In a robot's wheel suspension, this end of a small spring strut swings about 1 degree on a fixed 5.98 mm pin that leaves 11.4 mm of length free. Measured from the pin's axis along the strut, it must seat a coil spring of 15 mm outside and 10.6 mm inside diameter at 22.5 mm, and hold a 5 mm guide rod, 50 mm long, whose tip stands at 60 mm. The spring pushes with 100 to 190 N, close to a dusty floor, and 6,000 ends are needed a year.

190 N on a 6 mm pin over 11 mm of eye is 190/66 = 2.9 MPa, so aluminium will do for a joint that moves 1 degree. Everything but the cross hole is round about the strut's axis, which makes it a turned part from 6061 bar.

The body is 11 mm in diameter, leaving 0.2 mm on each side along the pin. The cross hole is reamed to 6.03 mm, for 0.05 mm of play. A flange of 17 mm backs the whole 15 mm coil, and a 10 mm spigot centres the spring from inside.

The rod's tip position fixes its seat: the bore starts 10 mm from the pin's axis and runs 16 mm to the end face. It is reamed 0.03 mm under size, so the rod presses in and needs no screw. That still leaves 7 mm of solid metal between the rod and the cross hole. Blue anodising protects the surface.

The model, in CadQuery:

```python
"""Strut eye."""

import cadquery as cq

FRONT_SEAT = 22.5

STRUT_PIN = 6.03
STRUT_ROD = 5
ROD_SEAT = 10
STRUT_EYE_PROFILE = [(4.5, -6), (5.5, -5), (5.5, FRONT_SEAT - 4), (8.5, FRONT_SEAT - 4), (8.5, FRONT_SEAT), (5, FRONT_SEAT), (5, 25.5), (4.5, 26)]
profile = STRUT_EYE_PROFILE
bore = STRUT_ROD - 0.03
floor = ROD_SEAT

end = (
    cq.Workplane("XZ")
    .polyline([(0, profile[0][1]), *profile, (bore / 2, profile[-1][1]), (bore / 2, floor), (0, floor)])
    .close()
    .revolve(360, (0, 0), (0, 1))
    .cut(cq.Workplane("YZ").circle(STRUT_PIN / 2).extrude(10, both=True))
)

result = end
```
